A 3.1 g camera on a small quadcopter needs a holder that hangs on four rubber mounts and lets it tilt. From the tilt axis, with y along the lens axis and z up, the camera's rear block is 12.4 wide, 16.5 high and centred at z 0.8, from y −5.4 to a shoulder at y −1.9, with a barrel 8.6 square ahead of it that carries a flange 7.4 wide and 13 high; the mounts sit on each side at y 0, z 0 and at y 1.16, z 6.6, where they bear on the holder's outer faces at x ±9.0 and ±7.55, with necks of 2.54 mm, grooves 0.6 wide and a 3.5 mm barb reaching 1 mm further in. Knocks load it with 1.2 N, the camera must go in from behind without screws or glue, and 30,000 are made a year.

Snapping the camera in calls for a material that springs yet stays stiff in thin walls: PA6, injection moulded. The mould opens along the lens axis, and two slides form the holes for the mounts.

A sleeve with 0.8 mm walls surrounds the rear block for 2.6 mm, with 0.1 mm of play a side. Four small ribs take up that play and squeeze the camera by 0.09 mm across its width. Two strips in front stop its shoulder, with a 9 mm opening between them, as high as the sleeve, for the barrel and its flange. Hooks above and below close behind it and overlap its back by 0.35 mm.

Four eyes carry the mounts. Each has a 2.6 mm hole in a 0.8 mm wall, so the 0.6 mm groove grips it by 0.1 mm a face. Their 1 mm arms stand back from the barbs, which leaves those room behind the wall.

The model, in FreeCAD:

```python
"""Camera cradle."""

import math
import FreeCAD as App
import Part
from FreeCAD import Vector

DRAFT = 0.6
UPPER_R, UPPER_ANGLE = 6.7, 80  # the upper dampers, from the pivot and the optical axis
SEAT_X = (11.3, 9.85)
SEAT_T = 0.7
BALL_L = 1.6
BALL_WAIST = 2.6
LENS_Y = 8
LENS_Z = 0.8
CAMERA_W, CAMERA_H, CAMERA_L, CAMERA_BODY, CAMERA_R = 12.4, 16.5, 13.4, 3.5, 1
CAMERA_BACK = LENS_Y - CAMERA_L
SHOULDER_Y = CAMERA_BACK + CAMERA_BODY
CRADLE_WALL, CRADLE_PLAY, SLEEVE_L, THROAT_X = 0.8, 0.1, 2.6, 4.5
EYE_D, EYE_ARM_T = 4.4, 1  # the eyes for the dampers, and the arms that carry them
HOOK_W, HOOK_BARB, HOOK_L = 3, 0.45, 1
GRIP_R, GRIP_PITCH, CAMERA_PRESS = 0.25, 10, 0.09  # ribs in the sleeve take up the camera's play


def polar(radius, angle):
    return radius * math.cos(math.radians(angle)), radius * math.sin(math.radians(angle))


def rectangle(y, width, height):
    """A rectangle round the optical axis, across it at y."""
    x, z = width / 2, height / 2
    corners = [(-x, -z), (x, -z), (x, z), (-x, z), (-x, -z)]
    return Part.makePolygon([Vector(px, y, LENS_Z + pz) for px, pz in corners])


def rounded_rectangle(y, width, height, radius):
    """A rectangle with round corners round the optical axis, across it at y."""
    x, z = width / 2 - radius, height / 2 - radius
    arcs = []
    for cx, cz, start in ((x, z, 0), (-x, z, 90), (-x, -z, 180), (x, -z, 270)):
        points = []
        for angle in (start, start + 45, start + 90):
            dx, dz = polar(radius, angle)
            points.append(Vector(cx + dx, y, LENS_Z + cz + dz))
        arcs.append(points)
    edges = []
    for i, points in enumerate(arcs):
        edges.append(Part.Arc(*points).toShape())
        edges.append(Part.LineSegment(points[2], arcs[(i + 1) % 4][0]).toShape())
    return Part.Wire(edges)


def cradle_eyes():
    """y, z and the x of the outer face of the lower and the upper eye."""
    return [(*at, seat - SEAT_T - BALL_L) for at, seat in zip(((0, 0), polar(UPPER_R, UPPER_ANGLE)), SEAT_X)]


def eye_inside(y, z, x):
    """The drafted inner face of an eye; its x axis looks outward."""
    return App.Placement(Vector(x - CRADLE_WALL, y, z), App.Rotation(Vector(0, 0, 1), -DRAFT))


def arm_face(y):
    """An eye's arm stands back from the damper's barb."""
    return min(y - EYE_D / 2, SHOULDER_Y + CRADLE_WALL)


def cradle_eye(y, z, x):
    back = arm_face(y) - EYE_ARM_T
    r = EYE_D / 2
    low, high = Vector(x, y, z - r), Vector(x, y, z + r)
    back_low, back_high = Vector(x, back, z - r), Vector(x, back, z + r)
    outline = Part.Wire([
        Part.LineSegment(back_low, low).toShape(),
        Part.Arc(low, Vector(x, y + r, z), high).toShape(),
        Part.LineSegment(high, back_high).toShape(),
        Part.LineSegment(back_high, back_low).toShape(),
    ])
    eye = Part.Face(outline).extrude(Vector(-2 * CRADLE_WALL, 0, 0))
    eye = eye.cut(Part.makeCylinder(BALL_WAIST / 2, 4, Vector(x - 3, y, z), Vector(1, 0, 0)))
    inner = Part.makeBox(2, 20, 20, Vector(-2, -10, -10))
    eye = eye.cut(inner.transformed(eye_inside(y, z, x).toMatrix()))
    arm = Part.makeBox(x - CAMERA_W / 2, EYE_ARM_T, EYE_D, Vector(CAMERA_W / 2, back, z - r))
    return eye.fuse(arm).removeSplitter()


def make_cradle():
    """A sleeve round the camera's body with two hooks, and four eyes for the dampers."""
    wide, high = CAMERA_W + 2 * CRADLE_PLAY, CAMERA_H + 2 * CRADLE_PLAY
    outer_w, outer_h, outer_r = wide + 2 * CRADLE_WALL, high + 2 * CRADLE_WALL, CAMERA_R + CRADLE_WALL
    inset = (CRADLE_WALL + SLEEVE_L) * math.tan(math.radians(DRAFT))
    cradle = Part.makeLoft([
        rounded_rectangle(SHOULDER_Y + CRADLE_WALL, outer_w, outer_h, outer_r),
        rounded_rectangle(SHOULDER_Y - SLEEVE_L, outer_w - 2 * inset, outer_h - 2 * inset, outer_r - inset),
    ], True, True)
    eyes = [cradle_eye(*at) for at in cradle_eyes()]
    eyes += [eye.mirror(Vector(0, 0, 0), Vector(1, 0, 0)) for eye in eyes]
    cradle = cradle.multiFuse(eyes).removeSplitter()
    body = Part.Face(rounded_rectangle(SHOULDER_Y, wide, high, CAMERA_R))
    cradle = cradle.cut(body.extrude(Vector(0, -SLEEVE_L, 0))).removeSplitter()

    rear = min(cradle.Faces, key=lambda f: f.CenterOfMass.y)
    mouth = [e for w in rear.Wires if not w.isSame(rear.OuterWire) for e in w.Edges]
    cradle = cradle.makeChamfer(0.2, mouth)

    grips = []
    grip_x = (CAMERA_W - CAMERA_PRESS + 2 * GRIP_R) / 2
    grip_l = SLEEVE_L - 0.6
    for x in (-grip_x, grip_x):
        for z in (LENS_Z - GRIP_PITCH / 2, LENS_Z + GRIP_PITCH / 2):
            grips.append(Part.makeCylinder(GRIP_R, grip_l, Vector(x, SHOULDER_Y, z), Vector(0, -1, 0)))
            grips.append(Part.makeCone(GRIP_R, GRIP_R / 5, 0.4, Vector(x, SHOULDER_Y - grip_l, z), Vector(0, -1, 0)))
    cradle = cradle.multiFuse(grips).removeSplitter()

    spread = 2 * LENS_Y * math.tan(math.radians(DRAFT))
    throat = Part.makeLoft([
        rectangle(SHOULDER_Y, 2 * THROAT_X, high),
        rectangle(SHOULDER_Y + LENS_Y, 2 * THROAT_X + spread, high + spread),
    ], True, True)
    cradle = cradle.cut(throat)

    # the hooks close behind the camera
    catch, root = CAMERA_BACK - CRADLE_PLAY, SHOULDER_Y - SLEEVE_L + 0.3
    hook = [(root, 0), (catch, 0), (catch, -HOOK_BARB), (catch - 0.2, -HOOK_BARB), (catch - HOOK_L, 0.2), (catch - HOOK_L, CRADLE_WALL - 0.05), (root, CRADLE_WALL - 0.05)]
    hooks = []
    for way in (1, -1):
        points = [Vector(-HOOK_W / 2, y, LENS_Z + way * (high / 2 + z)) for y, z in hook]
        profile = Part.Face(Part.makePolygon(points + points[:1]))
        hooks.append(profile.extrude(Vector(HOOK_W, 0, 0)))
    return cradle.multiFuse(hooks).removeSplitter()


result = make_cradle()
Part.show(result)
```
